Between strokes of a lamination die the strip, 55 mm wide and 0.5 thick, must ride 2 mm above the die face and stay on its line. Sprung pins along both edges do this, twelve to a tool, 31 mm either side of the strip's centre line. Give the strip 0.5 mm of play across.

Each slides in a 10 mm hole through a hardened plate 25 mm thick, and stops against that plate's underside. Below is a 13 mm hole. A screw plug 32 mm under the stop carries the spring: 35 mm free length, 11 mm outside, 1 mm wire, 1.4 N/mm. The upper half presses on the pin's top. When the strip is clamped flat on the face, the pin must not pinch it. The spring must never close solid. Speed is 300 strokes a minute, with light oil; 120 pins a year.

It is a sliding pin that rubs on strip and plate, so I turn it from O1, harden it and grind it. The body is 9.97 mm, 0.03 under its hole.

A groove 1.5 mm wide starts 2 mm above the die face and carries the strip's edge. Its root is 6.5 mm across, so opposite roots stand 2 × (31 − 3.25) = 55.5 mm apart. Both flanks are chamfered 0.8 mm to catch a new strip's end. The head stands 10 mm above the face, and the upper half pushes it down 2.5 mm. That leaves the clamped strip 0.5 mm free above and below.

The 12 mm collar, 5 mm thick, is the upper stop. It leaves the spring 27 mm, for a preload of 8 × 1.4 = 11 N. A 7.5 mm tail guides the coils and meets the plug after 4 mm, so the pin bottoms before the spring does.

CAD program (build123d, mm):

```python
"""Guide lifter. z = 0 is the top of the collar, which stops under the plate; the die face is then at z = 25."""

from build123d import *

UP = (Align.CENTER, Align.CENTER, Align.MIN)
DOWN = (Align.CENTER, Align.CENTER, Align.MAX)
STRIP_W = 55
TRACK_PLAY = 0.5
SHOE_T = 60
BACK_T = 31
DIE_T = 25
BACK_Z = SHOE_T
DIE_Z = SHOE_T + BACK_T
NECK_W, NECK_DEPTH = 1.5, 0.25  # run-out at the collar's shoulder
LIFT = 2
SPARE = 1.5
STROKE = LIFT + 0.5  # of the guide lifters, so that the clamped strip lies free in their grooves
TRAVEL = STROKE + SPARE
LIFTER_D, LIFTER_PROUD, LIFTER_Y, GROOVE_W, TIP_EDGE = 10, 10, 31, 1.5, 0.6
GROOVE_D = 2 * LIFTER_Y - STRIP_W - TRACK_PLAY
GROOVE_LEAD = 0.8  # both flanks are chamfered to catch the strip's end
SLIDE_PLAY = 0.03
COLLAR_T = 5
LIFTER_COLLAR = 12
LIFTER_TAIL = 7.5
TAIL_R = 0.5
PLUG_Z = BACK_Z - 1
SPRING_L = DIE_Z - COLLAR_T - PLUG_Z


def groove(root, z, width):
    """The room of a ring groove, from z up."""
    with BuildPart(mode=Mode.PRIVATE) as room:
        with BuildSketch(Plane.XY.offset(z)):
            Circle(root)
            Circle(root / 2, mode=Mode.SUBTRACT)
        extrude(amount=width)
    return room.part


def plunger(d, height, edge, collar, tail, travel):
    """A pin with a collar. Its tail guides the spring, and meets the plug before the spring is solid."""
    with BuildPart(mode=Mode.PRIVATE) as pin:
        Cylinder(d / 2, height, align=UP)
        Cylinder(collar / 2, COLLAR_T, align=DOWN)
        Cylinder(tail / 2, COLLAR_T + SPRING_L - travel, align=DOWN)
        chamfer(pin.edges().sort_by(Axis.Z)[-1], edge)
        chamfer(pin.edges().sort_by(Axis.Z)[0], TIP_EDGE)
        fillet(pin.edges().filter_by_position(Axis.Z, -COLLAR_T - 0.1, -COLLAR_T + 0.1).sort_by(SortBy.LENGTH)[0], TAIL_R)
        add(groove(d - 2 * NECK_DEPTH, 0, NECK_W), mode=Mode.SUBTRACT)
    return pin.part


with BuildPart() as lifter:
    add(plunger(LIFTER_D - SLIDE_PLAY, DIE_T + LIFTER_PROUD, TIP_EDGE, LIFTER_COLLAR, LIFTER_TAIL, TRAVEL))
    add(groove(GROOVE_D, DIE_T + LIFT, GROOVE_W), mode=Mode.SUBTRACT)  # carries the strip's edge
    flanks = lifter.edges().filter_by(GeomType.CIRCLE).filter_by_position(Axis.Z, DIE_T, DIE_T + LIFT + GROOVE_W + 0.1)
    chamfer(flanks.sort_by(SortBy.RADIUS)[-2:], GROOVE_LEAD)

result = lifter.part
```
